The top of a toy's battery pack goes into its bay first, and this part closes it. Datum: the middle of the pack's underside, z up.

- The case is 23 x 68 mm with 1.8 mm corners, and its rim is at z 10.05. The bay's ceiling is at z 11.2.
- Screw bosses end at z 7.8 at (±8, ±30.5). The screws are 1.4 x 4 mm, with heads 2.7 mm across and 1.16 mm high.
- Two tongues, 0.9 x 4.2 mm, rise 0.35 mm from the rim at x ±10.95, y 0.
- A socket for the car's plug or the charger's, 6 x 4.6 mm at y -29.4, passes through to z 13.2, into an opening in the bay's ceiling. Its ears end at z 10.0 and must be held down against a plug being pulled out.
- The cell ends at y -25, with its top at z 8.95, and must not slide into the socket.

Drops from 1 m are expected. 100,000 a year.

Only 1.15 mm lies between the case's rim and the bay's ceiling, so the lid is a 0.95 mm plate. That is too thin to sink a 1.16 mm screw head.

The heads therefore go down into four hollow posts, 4.7 mm across at the plate, which reach the bosses at z 7.8. The 0.95 mm floor in each post takes the clamping, and about 3 mm of screw is left in the boss.

The socket's window has 0.1 mm of play on each side. The plate beside it lies 0.05 mm over the ears and holds the socket down. A bar behind the socket hangs to z 5.7 and stops the cell.

Two windows of 2 x 4.6 mm drop over the tongues, with 0.2 mm of play at each end. The screws have only 0.1 mm round them in their holes, so they place the lid. The top edge has a 0.6 mm bevel that leads the pack into its bay. I mould it in ABS, tough enough for the drops.

CAD program (CadQuery, mm):

```python
"""Battery lid. Its origin is the middle of the pack's underside. It holds the socket down by its ears, and its bevel leads the pack into the bay."""

import math
import cadquery as cq

THIN = 0.95
DRAFT = 0.7
PLAY = 0.2
PACK = (23, 68, 11)
PACK_R = 1.8
PACK_BEVEL = 0.6
LID_Z, LID_CLIP = PACK[2] - THIN, (2, 4.6)
PACK_BOSS_TOP = 7.8
PACK_SCREWS = [(x, y) for y in (-30.5, 30.5) for x in (-8, 8)]
SOCKET = (6, 4.6, 6)
SOCKET_Y = -29.4
SOCKET_Z = 7.2
CLEAR_D = 1.6
HEAD_ROOM_D = 3.1


def tan(angle):
    return math.tan(math.radians(angle))


def block(x0, x1, y0, y1, z0, z1, draft=DRAFT):
    by = abs(z1 - z0) * tan(draft)
    return (
        cq.Workplane("XY", origin=((x0 + x1) / 2, (y0 + y1) / 2, z0))
        .rect(x1 - x0, y1 - y0)
        .workplane(offset=z1 - z0)
        .rect(x1 - x0 - 2 * by, y1 - y0 - 2 * by)
        .loft(ruled=True)
    )


def post(x, y, d, z0, z1, draft=DRAFT):
    """A round of diameter d at z0 that narrows toward z1."""
    high = abs(z1 - z0)
    way = cq.Vector(0, 0, math.copysign(1, z1 - z0))
    return cq.Solid.makeCone(d / 2, d / 2 - high * tan(draft), high, cq.Vector(x, y, z0), way)


(w, long, high), guard = PACK, SOCKET_Y + SOCKET[1] / 2 + 0.3

lid = (
    cq.Workplane("XY", origin=(0, 0, LID_Z))
    .box(w - 0.1, long - 0.1, high - LID_Z, centered=(True, True, False))
    .edges("|Z")
    .fillet(PACK_R)
    .faces(">Z")
    .edges()
    .chamfer(PACK_BEVEL)
)

lid = (
    lid.faces(">Z")
    .workplane(origin=(0, SOCKET_Y, high))
    .rect(SOCKET[0] + PLAY, SOCKET[1] + PLAY)
    .cutThruAll()
    .faces(">Z")
    .workplane(origin=(0, 0, high))
    .rarray(w - LID_CLIP[0], 1, 2, 1)
    .rect(*LID_CLIP)
    .cutThruAll()
)

for x, y in PACK_SCREWS:
    lid = lid.union(cq.Workplane(obj=post(x, y, HEAD_ROOM_D + 1.6, LID_Z, PACK_BOSS_TOP)))
lid = lid.union(block(-2.8, 2.8, guard, guard + 1.15, LID_Z, SOCKET_Z - 1.5, 0.5))  # keeps the cell off the socket

result = (
    lid.faces(">Z")
    .workplane(origin=(0, 0, high))
    .pushPoints(PACK_SCREWS)
    .cboreHole(CLEAR_D, HEAD_ROOM_D - 0.2, high - PACK_BOSS_TOP - THIN)
)
```
